Twelve of these outlets are needed a year, each to lead used coolant from the floor of a milling machine's steel chip trough into a return hose. The trough's floor has 37 strainer holes within a circle of 100 mm, and its underside, which is the datum, lies 400 mm above the shop floor; the hose has a bore of 114 mm, is pushed on from below and is held by a band clamp. At most 40 l/min flows by gravity, with fine aluminium chips in it, and the outlet carries only the hose's weight.

The hose asks for a round end of about 114 mm, and the strainer for a bore over 100 mm. Standard steel tube of 114.3 × 3.6 mm gives both: its 107.1 mm bore surrounds every strainer hole, with 3.5 mm to spare all round.

Flow doesn't set the size. 40 l/min through 9,010 mm² moves at only 0.07 m/s.

S235 welds to the trough's floor. The piece is sawn square at both ends and deburred inside and out, so that it cuts neither the hose nor a hand. It needs no other work before it is welded, and there is no step inside where chips could settle. A length of 120 mm leaves room for the hose and its clamp below the weld, and 280 mm down to the shop floor for the hose to bend away.

CAD program (CadQuery, mm):

```python
"""Trough drain. Takes the return hose to the coolant tank."""

import cadquery as cq

TROUGH_DRAIN = (114.3, 3.6, 120)

d, wall, length = TROUGH_DRAIN
result = cq.Workplane("XY").circle(d / 2).circle(d / 2 - wall).extrude(-length)
```
